The lower-leg section of an adjustable bed needs a board to carry the mattress and the upholstery, 20,000 a year. From the knee hinge line, about which eyes of 15 mm radius turn, the deck reaches 525 mm to the foot and 750 mm to each side of the middle, with at least 30 mm of that kept for soft edging. Steel tubes below, centred at 78 and 413 mm, are held by M6 screws from underneath at 250 and 570 mm each side of the middle. Two brackets for a mattress stop sit on top, each held by two M6 screws from above, 202 mm from the middle, at 361.2 and 388.8 mm. All screws go into tee nuts with a 7.7 mm barrel and a 19 x 1.3 mm flange. The load is 990 N, evenly spread, plus the mattress pushing on the stop.

The steel below does the lifting, so the board only bridges the 335 mm between tubes and holds fasteners. Plywood of 15 mm does both. It is routed to 1,430 x 472 mm, starting 18 mm from the hinge line to clear the eyes and ending 35 mm inside the deck's edge.

The two sets of screws pull in opposite directions, and so the tee nuts do too. The eight for the tubes go in from above, in recesses 20 mm across and 1.3 mm deep, so that nothing stands up under the mattress. The four for the brackets go in from below, where a flange may stand proud, and need only plain 8 mm holes. Each nut is thus drawn into the wood by its own screw. The corners have a 5 mm radius.

The model, in FreeCAD:

```python
"""Calf panel."""

import FreeCAD as App
import Part
from FreeCAD import Vector

WIDTH, CALF = 1500, 525
PLY = 15
GAP, PANEL_IN, PANEL_R = 18, 35, 5  # panel edge to hinge line and to the deck's edge
PANEL_W = WIDTH - 2 * PANEL_IN
BORDER = 90
PANEL_L = CALF - GAP - PANEL_IN
MEMBER = (60, 30, 2.5)
RAIL_CAP = 5
BAR = (30, 30, 2)
EDGE_IN, EDGE_END, LAND = 46, BORDER + RAIL_CAP, 2  # a rail's end from the hinge, from the deck's end and from its last tube
TUBE_IN, TUBE_OUT = EDGE_IN + LAND, EDGE_IN + LAND + MEMBER[0]
TUBE_Y = (TUBE_IN + TUBE_OUT) / 2
CROSS_TUBE_Y = CALF - EDGE_END - LAND - BAR[0] / 2
BOLT_X = (-570, -250, 250, 570)
TEE_HOLE = 8
TEE_SEAT = 20
TEE_FLANGE = 1.3
HOOP_W = 510
ROD_R = 15
BRACKET_X, BRACKET_Y = HOOP_W / 2 - ROD_R - 1, CALF - 150
BRACKET_SCREWS = [(-37, -13.8), (-37, 13.8)]
SIDES = (-1, 1)

RETAINER_HOLES = [(s * (BRACKET_X + x), BRACKET_Y + y) for s in SIDES for x, y in BRACKET_SCREWS]
TEE_NUTS = [(x, y) for y in (TUBE_Y, CROSS_TUBE_Y) for x in BOLT_X]

# Begins at the gap behind its hinge
panel = Part.makeBox(PANEL_W, PANEL_L, PLY, Vector(-PANEL_W / 2, GAP, 0))
panel = panel.makeFillet(PANEL_R, [e for e in panel.Edges if e.BoundBox.ZLength > PLY / 2])

holes = [Part.makeCylinder(TEE_HOLE / 2, PLY, Vector(x, y, 0)) for x, y in RETAINER_HOLES + TEE_NUTS]
seats = [Part.makeCylinder(TEE_SEAT / 2, TEE_FLANGE, Vector(x, y, PLY - TEE_FLANGE)) for x, y in TEE_NUTS]

result = panel.cut(holes).cut(seats)
Part.show(result)
```
